- One of four uprights that hold a tower's middle plate over its base plate.
- The plates' facing surfaces are 102 mm apart. The posts stand on a 114 mm square.
- Both plates are 6 mm thick, with countersunk holes for M3 × 16 screws on the post's axis.
- A circuit board beside the post leaves 10 mm of room from the post's axis.
- Worst load: the tower is tipped with 15 N m across the square's diagonal, which pulls one post with 93 N and presses the opposite one as hard.
- Indoors, dry, in plain sight.
- 240 a year.

At 240 a year this is a bar-lathe job: 12 mm 6061, faced to 102 mm, drilled and tapped at both ends, then anodised black.

The load hardly matters to the metal. 93 N on an M3 screw's 5 mm² is 19 MPa. What matters is that the post stands square, so it is much thicker than the pull asks. The 12 mm end faces seat flat on both plates and resist rocking, while the 6 mm radius leaves 4 mm to the circuit board.

The screws enter 16 − 6 = 10 mm. The threads are 12 mm deep, with the drill going 1.5 mm further, so a screw clamps the plate before it runs out of thread. A 0.4 mm chamfer on the ends keeps burrs off the seating faces. Both ends are the same, so the post cannot be fitted upside down.

CAD program (CadQuery, mm):

```python
"""Lower post."""

import cadquery as cq

COARSE = {2.5: 0.45, 3: 0.5, 4: 0.7, 5: 0.8, 6: 1}
POST_THREAD = 12
LEAD_IN = 0.4
POST_D = 12
LOWER_POST = 102


def tapped_hole(face, size, depth):
    """A blind thread, drilled three pitches deeper."""
    pitch = COARSE[size]
    return face.workplane().cboreHole(size - pitch, size, depth, depth + 3 * pitch)


length = LOWER_POST

bar = (
    cq.Workplane("XY")
    .circle(POST_D / 2)
    .extrude(length)
    .edges("%CIRCLE")
    .chamfer(LEAD_IN)
)
bar = tapped_hole(bar.faces("<Z"), 3, POST_THREAD)
bar = tapped_hole(bar.faces(">Z"), 3, POST_THREAD)

result = bar
```
